This gear turns the drive of a floor robot from an upright shaft to a level wheel axle below it. Heights are from the axle's centre, radii from the shaft's.

- Shaft: steel, 2.2 mm across and knurled from z 3.2 to 8.4, where a 3 mm shoulder begins. The gear is pressed on from below and must turn with it.
- Pinion on the axle: PA6 bevel, 12 teeth, module 0.7, shift +0.3, teeth at radius 5.9 to 8.9. It should turn twice as fast as this gear. Its hub reaches up to z 2.4 under the shaft.
- Above: a plastic bearing face at z 8.6, a ring from 5.2 to 6.3 mm across, takes upward thrust.
- Screw bosses leave a free radius of 10 mm.
- Torque 70 mN m running, 200 for a second in a jam.
- Grease and some floor dust. 200,000 a year.

Two to one against 12 teeth gives 24 teeth, cut as a bevel whose cone meets the axle's centre. They face down. The gear is trimmed to 17.6 mm and hollowed inside 11.6 mm, so the teeth lie at radius 5.8 to 8.8, where the pinion is. A jam puts 200/7.3 = 27 N on them.

The web above the hollow is 1.8 mm thick. The hub is 6.4 mm across and runs the full 5.2 mm of the shaft's end, to give the press fit length. Its lower end clears the pinion's hub by 0.8 mm. Its upper end stops on the shoulder and runs against the bearing ring when the teeth push the gear up.

Acetal is moulded in one shot and runs well against the PA6 pinion. The bore is 2.14 mm, an interference of 0.06. On a smooth shaft it would slip in a jam: once the acetal has relaxed to some 20 MPa on 35 mm², a friction of 0.15 holds 20 x 35 x 0.15 x 1.1 = 116 mN m. So the knurl has to carry the 200, which is 200/1.1 = 182 N, or some 10 MPa of shear in the acetal between its ridges if that is half of the surface. The bore's lead-in at the top is 0.1 mm, which leaves most of the 0.4 mm shoulder to bear on.

The part in CadQuery (millimetres):

```python
"""Crown gear. Its teeth face down, toward the axle. Here z is counted from the floor: the axle's centre lies at AXLE_Z, 14."""

import math
import cadquery as cq


def polar(r, angle):
    return r * math.cos(math.radians(angle)), r * math.sin(math.radians(angle))


DRAFT = 1
PRESS = 0.06  # interference of steel in acetal, nylon and PP
SEAT_LEAD = 0.1  # of a bore whose face stops on a shaft's shoulder
WHEEL_D = 28
AXLE_Z = WHEEL_D / 2
AXLE_END_D = 2.2
AXLE_MODULE, CROWN_TEETH, AXLE_TEETH = 0.7, 24, 12
CROWN_Z, CROWN_BACK_Z = (17.2, 22.4), 20.4  # ends of its bore; back of its teeth
SHIFT = 0.3
BACKLASH = 0.09


def spun(*profile):
    """A solid of revolution about z from (radius, z) corners."""
    return cq.Workplane("XZ").polyline(profile).close().revolve(360, (0, 0, 0), (0, 1, 0))


def bore(d, z0, z1, lead):
    """A hole with a lead-in at its mouth, z0."""
    return spun((0, z0), (d / 2 + lead, z0), (d / 2, z0 + math.copysign(lead, z1 - z0)), (d / 2, z1), (0, z1))


def flank(module, teeth, shift, addendum=1):
    """Radius and half angle of a 20 degree involute tooth at its root, at the start and middle of its flank, and at its tip."""
    pitch, pressure = module * teeth / 2, math.radians(20)
    base, root, tip = pitch * math.cos(pressure), pitch + module * (shift - 1.25), pitch + module * (shift + addendum)
    involute = lambda a: math.tan(a) - a
    thick = module * (math.pi / 2 + 2 * shift * math.tan(pressure)) - BACKLASH / 2
    start = max(base, root + 0.15 * module)
    return [(r, thick / 2 / pitch + involute(pressure) - involute(math.acos(min(base / r, 1)))) for r in (root, start, (start + tip) / 2, tip)]


def toothed(teeth, points, z):
    """The outline, at height z, of a wheel whose first tooth lies on +x."""
    outline = cq.Workplane("XY", origin=(0, 0, z))
    for k in range(teeth):
        rise, fall = ([polar(r, 360 * k / teeth + s * math.degrees(a)) for r, a in points] for s in (-1, 1))
        outline = outline.lineTo(*rise[0]) if k else outline.moveTo(*rise[0])
        outline = (
            outline.lineTo(*rise[1])
            .threePointArc(rise[2], rise[3])
            .lineTo(*fall[3])
            .threePointArc(fall[2], fall[1])
            .lineTo(*fall[0])
        )
    return outline.close().val()


def bevel(module, teeth, mate, shift, near, far):
    """Straight bevel teeth for a right-angle pair: the apex is the origin, and they run from z = near to z = far."""
    cone, reach = math.atan2(teeth, mate), module * math.hypot(teeth, mate) / 2
    back = teeth / math.cos(cone)
    rays = [(math.tan(cone + math.atan((r - module * back / 2) / reach)), a / math.cos(cone)) for r, a in flank(module, back, shift, 0.88)]
    outlines = [toothed(teeth, [(abs(z) * t, a) for t, a in rays], z) for z in (near, far)]
    return cq.Workplane(obj=cq.Solid.makeLoft(outlines, True))


axle = cq.Workplane("XY", origin=(0, 0, AXLE_Z))
hub_z = AXLE_Z + 5
hub_top_r = 6.4 / 2 - (CROWN_Z[1] - hub_z) * math.tan(math.radians(DRAFT))

gear = (
    bevel(AXLE_MODULE, CROWN_TEETH, AXLE_TEETH, -SHIFT, 2.2, CROWN_BACK_Z - AXLE_Z)
    .translate((0, 0, AXLE_Z))
    .intersect(axle.circle(17.6 / 2).extrude(CROWN_BACK_Z - AXLE_Z))
    .cut(axle.circle(11.6 / 2).extrude(4.6))
    .union(spun((0, CROWN_Z[0]), (6.4 / 2, CROWN_Z[0]), (6.4 / 2, hub_z), (hub_top_r, CROWN_Z[1]), (0, CROWN_Z[1])))
    .cut(bore(AXLE_END_D - PRESS, CROWN_Z[1], CROWN_Z[0], SEAT_LEAD))
)

result = gear
```
